The lifting deck of a pallet shuttle cart has two lengthwise beams, whose inner faces are 652 mm apart. Two of these parts cross between them, 270 mm either side of the deck's middle, and keep the beams from rolling inward.

The part lies against the underside of the deck's sunk middle sheet, 13 mm below the tops of the beams, which are 30 mm high and have corners of 8 mm radius. With the deck lowered, a wall of the frame comes to 24 mm below that sheet. A sagging pallet can bear 60 mm inside the line of support, with 7.4 kN on each beam, which puts 220 N m of bending into each of the two parts. They are welded in, and the whole deck is then powder-coated. We need 600 a year.

Bending is constant along the whole length, so a plain prismatic section is right. Low box section, 60 × 20 × 2 mm in S355, is cut to 702 mm on a tube laser, which also takes its top and sides back by 25 mm at each end. The 652 mm of whole section are welded between the beams.

At 20 mm high it leaves 4 mm over the frame's wall with the deck down. It meets the flat of the beams' inner faces over 9 mm of its height, runs on past their rounded lower corners and hangs 3 mm below them.

The 220 N m gives about 120 N/mm² at the vent, the weakest section between the end welds, a third of the yield strength. Flat bar of the same weight would be 5 mm thick and far too weak in this direction.

Cut off square, the section would be too weak at its end welds. The lower wall lies 1 mm lower than the beams and would end in line with their inner faces without touching them, and the two side walls are held over 9 mm only: 2 × 9 × 2 mm at 355 N/mm² is 13 kN, which at a mean lever of 4.5 mm holds under 60 N m of the 220 N m. So a tongue of the lower wall, 52 × 2 mm, runs on 25 mm under each beam. With 18 mm between upper and lower wall the tongue pulls with 12 kN, or about 120 N/mm².

A fillet weld with legs of 3 mm, along the tongue's sides and end, bridges the 1 mm up to the beam, which leaves it a throat of 1.4 mm. On the flat of the beam's underside it is 52 + 2 × 17 = 86 mm long, and so bears about 100 N/mm².

Without the tongues, a gap of about 4 mm would stay open under each end. With them, the welds run on across the beams' rounded corners and close both ends, so a 6 mm vent in the middle of the underside lets hot air out. It faces down, where dust does not settle into it.

CAD program (FreeCAD, mm):

```python
"""Deck tie. x runs along it and z up; the origin is its middle, 10 below the sheet that it lies against."""

import FreeCAD as App
import Part
from FreeCAD import Vector

CROSS, VENT = (60, 20, 2, 4), 6  # the tie's width, height, wall, corner radius; its vent for welding
BEAM_X, BEAM = 356, (60, 30, 4, 8)  # from the deck's middle to the middle of each beam; the beam's width, height, wall, corner radius
TIE_L = 2 * BEAM_X - BEAM[0]  # of the whole section, between the beams
TONGUE_L = 25  # the flat of the lower wall runs on so far under each beam, and is welded to it


def rounded_bar(length, width, height, radius):
    bar = Part.makeBox(length, width, height, Vector(-length / 2, -width / 2, -height / 2))
    return bar.makeFillet(radius, [e for e in bar.Edges if e.BoundBox.XLength > length / 2])


def box_section(length, width, height, wall, radius):
    outer = rounded_bar(length, width, height, radius)
    return outer.cut(rounded_bar(length, width - 2 * wall, height - 2 * wall, radius - wall))


tie = box_section(TIE_L, *CROSS)

# the lower wall's flat, with a tongue at each end
flat_l, flat_w = TIE_L + 2 * TONGUE_L, CROSS[0] - 2 * CROSS[3]
flat = Part.makeBox(flat_l, flat_w, CROSS[2], Vector(-flat_l / 2, -flat_w / 2, -CROSS[1] / 2))
tie = tie.fuse(flat).removeSplitter()

tie = tie.cut(Part.makeCylinder(VENT / 2, CROSS[2], Vector(0, 0, -CROSS[1] / 2)))

result = tie
Part.show(result)
```
